Two cam levers in an LED placing head each need a pivot bearing, 80 a year in all. Take the face of the fixed back plate as datum. A steel stud of 7.96 mm diameter stands out from it, and the underside of the stud's 12 mm head lies at 18.15 mm. The lever is 4.76 mm steel plate with a reamed 12 mm hole in a 24 mm round eye; it must run with its faces at 7.84 and 12.6 mm. One lever swings through 45° and back 100 times a minute, the other through 11.5° and back 200 times. In the worst case a cam pushes the first with 35 N, 4 mm from the plate, against a 12 N load 22 mm from the plate. Grease is renewed monthly.

The bearing must carry a small load, resist tilting and hold the lever at its distance from the plate. One turned bush does all three.

The net load is 35 - 12 = 23 N. On an 8 mm bore 18 mm long that is 23 / (8 x 18) = 0.16 MPa on average, and about 0.9 MPa at the edge through tilt, so greased CuSn12 bronze has ample reserve. The length is there for the tilt, because the two forces act in different planes. It fills the stud but for 0.19 mm of end play.

A 16 mm flange stops the lever's outer face at 12.6 mm. The seat beside it is 12.03 mm in diameter, a 0.03 mm press fit in the lever. Beyond the lever the bush drops to 11.8 mm, so it passes the hole freely before the press begins, and then serves as the spacer to the plate.

The bore is reamed to 8 mm, 0.04 mm over the stud, once the bush is in the lever, because the press closes it by 0.02 to 0.03 mm.

The plate and the stud's head cover both ends of the bore, so a plain bush would have no way in for the monthly grease. A 2 mm hole is therefore drilled through one side of the flange into the bore, 15.3 mm from the plate. Alone it would feed mostly the outer end, 2.7 mm away, while tilt presses hardest at the plate. A groove in the bore, 1 mm wide and 0.5 mm deep, therefore leads from the hole to that end, where the plate all but closes it. The bush is pressed in with hole and groove facing away from the lever's arm, where the load does not bear.

The model, in build123d:

```python
"""Lever bush. The back plate's face is z = 0, and the bush stands out from it toward -z."""

from build123d import *

LEVER_T = 4.76
LEVER_X = -12.6
STUD_D = 8
BUSH_D = 12
BUSH_L = 18
GREASE_HOLE_D, GREASE_HOLE_Z = 2, (LEVER_X - BUSH_L) / 2  # in the middle of the flange
GROOVE_W, GROOVE_DEPTH = 1, 0.5


def revolved(*points, mode=Mode.ADD):
    """An outline of (radius, z), turned about z."""
    with BuildSketch(Plane.XZ, mode=Mode.PRIVATE) as outline:
        Polygon(*points, align=None)
    revolve(outline.sketch, Axis.Z, mode=mode)


def turned(start, *steps, bore=0, edge=0.4):
    """A stepped round along z from start; each step is (diameter, z of its end). Both ends are chamfered."""
    points, z = [], start
    for d, end in steps:
        points += [(d / 2, z), (d / 2, end)]
        z = end
    first, last = points[0][0], points[-1][0]
    if edge:
        points = [(first - edge, start), (first, start + edge), *points[1:-1], (last, z - edge), (last - edge, z)]
    revolved((bore / 2, start), *points, (bore / 2, z))


with BuildPart() as bush:
    turned(-BUSH_L, (BUSH_D + 4, LEVER_X), (BUSH_D + 0.03, LEVER_X + LEVER_T), (BUSH_D - 0.2, -0.04), bore=STUD_D)
    # Grease hole, and the groove from it to the plate's end; both face -x, and the lever's arm lies toward +x.
    with Locations(Plane((0, 0, GREASE_HOLE_Z), (0, 0, 1), (-1, 0, 0)).location):
        Cylinder(GREASE_HOLE_D / 2, BUSH_D, align=(Align.CENTER, Align.CENTER, Align.MIN), mode=Mode.SUBTRACT)
        Box(-GREASE_HOLE_Z, GROOVE_W, STUD_D / 2 + GROOVE_DEPTH, align=(Align.MIN, Align.CENTER, Align.MIN), mode=Mode.SUBTRACT)

result = bush.part
```
